People walk past the fan of a generator set, and its guard is a cone of wire rings on sixteen round spokes, 8 mm thick; this is the innermost ring, needed 80 times a year. The spokes' centrelines start 355 mm from the fan's axis and come 62 mm nearer to the fan over the next 145 mm of radius; the next ring, of 6 mm wire on the fan side, crosses them 22.2 mm from their inner ends, and no 12 mm finger may pass between the two. At those inner ends a belt guard's edge lies 8 mm from the centrelines on the engine side and the blades turn 80 mm away on the other, and the ring must bear a 200 N push between two spokes, outdoors.

The ring has to close the slot to its neighbour and stay straight when someone leans on it.

It crosses the spokes 5 mm from their ends, 17.2 mm from the next ring. With 6 mm wire the slot is 11.2 mm, too narrow for a 12 mm finger. That puts the wire's centre on a circle 714 mm across.

Between spokes the wire spans 140 mm. A 200 N push gives 200 x 140 / 8 / 21.2 = 165 MPa, below the 235 MPa at which S235 yields. In 5 mm wire it would be 285 MPa, and the ring would stay bent.

The wire lies on the fan side of the spokes, 69 mm from the blades. On the other side it would reach almost 10 mm from their centrelines and hit the belt guard's edge.

It is rolled from round wire, which needs no tool of its own, resistance-welded to the spokes, and painted with the finished guard.

CAD program (build123d, mm):

```python
"""Guard ring A. The fan's axis is y, which runs toward the fan; its zero lies 1,556 mm on the engine side of the spokes' inner ends."""

from build123d import *

GUARD_INNER = (355, 1556)
GUARD_OUTER = (500, 1618)
GUARD_RINGS = 10
GUARD_WIRE = 6
SPOKE_D = 8
GUARD_PITCH = 17.2
SET_DOWN = 0.09  # crossed wires sink into each other as they are welded
Z = Vector(0, 0, 1)


def disc(d, centre=(0, 0)):
    return Sketch([Pos(*centre) * Face(Wire.make_circle(d / 2))])


def guard_wire(k):
    """Radius and place of a ring. Rings lie inside the spokes: all but the last on their slope."""
    start, slope, off = Vector(GUARD_INNER), Vector(GUARD_OUTER) - Vector(GUARD_INNER), (SPOKE_D + GUARD_WIRE) / 2 - SET_DOWN
    centre = start + slope.normalized() * (5 + GUARD_PITCH * k) + Z.cross(slope.normalized()) * off if k < GUARD_RINGS - 1 else Vector(GUARD_OUTER[0] - off, GUARD_OUTER[1] + 14)
    return (centre.X, centre.Y)


k = 0

with BuildPart() as ring:
    revolve(disc(GUARD_WIRE, guard_wire(k)).face(), Axis.Y)

result = ring.part
```
